- Holds two propeller plates apart at the hub of a folding two-blade propeller, and stops each blade when it has swung 90° either way.
- Datum: the rotor's axis. Blade pivots lie 36 mm to either side, along x.
- Each blade's root swings inside an 18.8 mm radius. Its sides run parallel, 18.8 mm from its centre line, to 24 mm from the pivot.
- Between the plates must fit the 11.2 mm root, a 1 mm thrust washer and a spring washer working in 0.8 mm.
- Four M4 screws on a 31 mm circle, at 45° to x, pass through plates and block.
- The motor's 18 mm spigot centres the lower plate, and ends 1 mm below the block.
- Load: the screws' clamping, up to 7.6 N m of drive torque, and a blade swinging against it.
- Outdoors, in spray; 8,000 a year.

The stack fixes the height: 11.2 + 1 + 0.8 = 13 mm. Flat bar isn't commonly stocked at that, and the two stopping faces must be true to about 0.1 mm. So I saw the block from 15 mm 6061-T6 flat bar, mill it to height and width, and drill it in a jig. Its ends can stay as sawn.

Its width sets the stop. At 32.8 mm, each side stands 19.6 mm from the pivot, and the root passes with 0.8 mm to spare. When a blade folds, its straight side comes to lie along the block. The block is 44 mm long, so contact reaches 22 mm from the pivot's line, and with everything central the 0.8 mm gap lets the blade pass 90° by about 2°.

The gap is that wide because only the screws place the block, and in their 4.5 mm holes it can sit 0.25 mm off centre. The pivot adds 0.3 mm of play, 0.1 mm each for its bolt in the plate, the bush on the bolt and the blade on the bush, and the lower plate has 0.05 mm on the spigot: 0.6 mm in all. So 0.2 mm of the gap is left at worst. A 34 mm block would have a gap of only 0.2 mm, less than its own shift in the screw holes, and one blade's root could bind. Even 33.4 mm would give 0.5 mm, 0.1 mm too little.

The screw holes are 4.5 mm. They keep 3.2 mm of metal to the stopping faces and 3.2 mm to a 20 mm centre bore, which takes out weight where nothing bears. What remains weighs about 37 g.

The part in build123d (millimetres):

```python
"""Propeller block."""

import math
from functools import cache
from build123d import *

ARM_ANGLES = (45, 135, 225, 315)  # directions of the four screw holes, from x
CLEAR = {3: 3.4, 4: 4.5, 5: 5.5, 6: 6.6}  # clearance holes
PROP_PCD = 31
SPIGOT_D = 18
PROP_BLOCK = (32.8, 44, 13)  # its sides stand 0.8 clear of the blades' roots, for the play of screws and pivots
BLOCK_BORE = SPIGOT_D + 2


def rod(a, b, d, d_end=None):
    """A cylinder, or a cone, from a to b."""
    way = Vector(b) - Vector(a)
    at = Plane(a, z_dir=way)
    return Solid.make_cylinder(d / 2, way.length, at) if d_end in (None, d) else Solid.make_cone(d / 2, d_end / 2, way.length, at)


def lean(height, draft):
    return abs(height) * math.tan(math.radians(draft))


def post(x, y, z0, z1, d, draft=0):
    """An upright round, d across at z0, that narrows toward z1."""
    return rod((x, y, z0), (x, y, z1), d, d - 2 * lean(z1 - z0, draft))


def cut(*tools):
    add(list(tools), mode=Mode.SUBTRACT)


def polar(r, angle):
    return r * math.cos(math.radians(angle)), r * math.sin(math.radians(angle))


def prop_spots():
    return [polar(PROP_PCD / 2, a) for a in ARM_ANGLES]


@cache
def make_propeller_block():
    """Spaces the plates; its long sides stop the blades."""
    x, y, z = PROP_BLOCK
    with BuildPart() as spacer:
        Box(x, y, z, align=(Align.CENTER, Align.CENTER, Align.MIN))
        cut(post(0, 0, 0, z, BLOCK_BORE), *[post(*spot, 0, z, CLEAR[4]) for spot in prop_spots()])
    return spacer.part


result = make_propeller_block()
```
